The robot's head is a smooth white ball, 248 mm across, split into a front and a back. This is the back, which comes off for service. All places are from the ball's centre.

- The front half carries a hoop of 121.9 mm outer radius, 4 mm of whose width reaches behind the split. Ear caps on the front half overlap the seam at both sides.
- The neck, 96 mm across, enters from below. Inside the ball it widens to a cup of 121.9 mm radius, with two M4 threads for this part, 30 degrees up from the lowest point and 35 degrees to either side of straight back.
- A 57 mm loudspeaker faces backward, 26 mm below the centre and 50 mm behind it.
- Only its own weight and light knocks. 200 a year, painted.

Half a ball draws straight off a one-sided mould, so vacuum-formed ABS suits 200 a year. A hemisphere has twice the area of its rim's circle, so the sheet must start at about twice the finished 2 mm.

With that wall the inside radius is 122 mm, which slides over hoop and cup with 0.1 mm to spare. The hoop lines up the seam, so two M4 screws low at the back are enough. The thin shell flexes out from under the ear caps.

The bottom is cut off level, 112 mm below the centre, where the opening just clears the 96 mm neck.

Nineteen holes of 4 mm, in two rings round a middle one, let the sound out. They are drilled square to the skin, round a point 20 degrees below level. The shell is trimmed, drilled and then painted.

The part in CadQuery (millimetres):

```python
"""Head back. z counts from the robot's floor, so the ball's centre lies at (0, 0, 1426); the back faces +y."""

import math
import cadquery as cq

SEAM = 0.18
HEAD_Z, HEAD_R, HEAD_WALL, HEAD_CUT = 1426, 124, 2, 1314
HEAD_SCREW_DIP, HEAD_SCREW_TURNS = 30, (55, 125)


def bore(spot, d, deep=12):
    """A hole square to a skin, at a (point, outward normal)."""
    point, normal = spot
    plane = cq.Plane(origin=point + normal * 5, normal=normal * -1)
    return cq.Workplane(plane).circle(d / 2).extrude(deep + 5)


def ring_of(d, count=4, start=45):
    return [(d / 2 * math.cos(a := math.radians(start + k * 360 / count)), d / 2 * math.sin(a)) for k in range(count)]


def head_body(wall=0):
    return cq.Workplane("XY", origin=(0, 0, HEAD_Z)).sphere(HEAD_R - wall)


def on_head(dip, turn):
    """The point of the head that lies dip degrees from its lowest, and the outward normal there."""
    dip, turn = math.radians(dip), math.radians(turn)
    normal = cq.Vector(math.sin(dip) * math.cos(turn), math.sin(dip) * math.sin(turn), -math.cos(dip))
    return cq.Vector(0, 0, HEAD_Z) + normal * HEAD_R, normal


def head_holes():
    """The screws into the neck; the loudspeaker's grille behind."""
    screws = [(on_head(HEAD_SCREW_DIP, turn), 4.5) for turn in HEAD_SCREW_TURNS]
    return screws + [(on_head(70 + dip, 90 + turn), 4) for turn, dip in [(0, 0), *ring_of(9, 6, 0), *ring_of(18, 12, 0)]]


rear = cq.Workplane("XY", origin=(0, SEAM / 2, HEAD_CUT)).box(1200, 600, 1600 - HEAD_CUT, centered=(True, False, False))

result = head_body().intersect(rear).cut(head_body(HEAD_WALL))
for spot, d in head_holes():
    result = result.cut(bore(spot, d))
```
